The shank of a prosthetic leg needs a straight member between ankle and knee. Its length differs from wearer to wearer, and the prosthetist must be able to twist the knee on it.

- Lower neighbour: a bore of 30.1 mm, 24 mm deep, ending on a shoulder with a 23 mm opening. The member is glued in. Datum: this shoulder.
- Upper neighbour: a slit sleeve with a bore of 30.04 mm, closed by a collar. Its floor lies 226 mm above the datum for the first wearer, and its mouth 198 mm.
- Battery holders grip the outside between the two, at any height and angle.
- Load: 900 N along it, with 106 N m of bending at push-off.
- The whole leg should be light. Indoor use, with some sweat.
- Ten a year, each to its own length.

A round tube suits both bores and lets the sleeve clamp at any angle. I use drawn 6061-T6, 30 mm outside with a 2 mm wall, sawn square to 226 mm and left uncoated, as the alloy stands some sweat. A new wearer then needs only another saw cut, and a polish of both ends down to 30.00 mm where the tube is over size: drawn tube can run 0.1 mm over, while the sleeve leaves only 0.04 mm, and the lower bore needs its 0.1 mm for the glue.

Bending decides the section. The tube's modulus is 1,155 mm³ and its area 176 mm², so push-off gives 106,000 / 1,155 + 900 / 176 = 97 MPa. The alloy yields at about 240 MPa. But this load returns at every step, so fatigue sets the margin: the stress swings 48.5 MPa either side of a mean of 48.5 MPa, while the alloy stands about 97 MPa of full reversal and breaks at about 310 MPa. By Goodman's rule 48.5 / 97 + 48.5 / 310 = 0.66, which leaves the plain tube a margin of 1.5.

The piece weighs 176 × 226 × 0.0027 = 107 g; the same tube in steel would weigh nearly three times as much. It has no holes or flats, so the battery holders can sit anywhere along it. The sleeve's mouth does press and rub on it, which lowers its fatigue strength there and can use up that margin. The tube must therefore pass the cyclic test of ISO 10328 in its clamp before anyone walks on it.

The model, in CadQuery:

```python
"""Pylon."""

import cadquery as cq

ANKLE_Z, KNEE_Z = 78.5, 404
TUBE_D, TUBE_WALL = 30, 2  # the 30 mm prosthetic pylon
ANKLE_SEAT = 21.5
SLIDE_H = 32
SLEEVE_FLOOR = 4
LOWER_FOOT = -42
SLIDE_Z = KNEE_Z + LOWER_FOOT - SLIDE_H
PYLON_Z = ANKLE_Z + ANKLE_SEAT
PYLON_L = SLIDE_Z - SLEEVE_FLOOR - PYLON_Z

result = (
    cq.Workplane("XY")
    .circle(TUBE_D / 2)
    .circle(TUBE_D / 2 - TUBE_WALL)
    .extrude(PYLON_L)
)
```
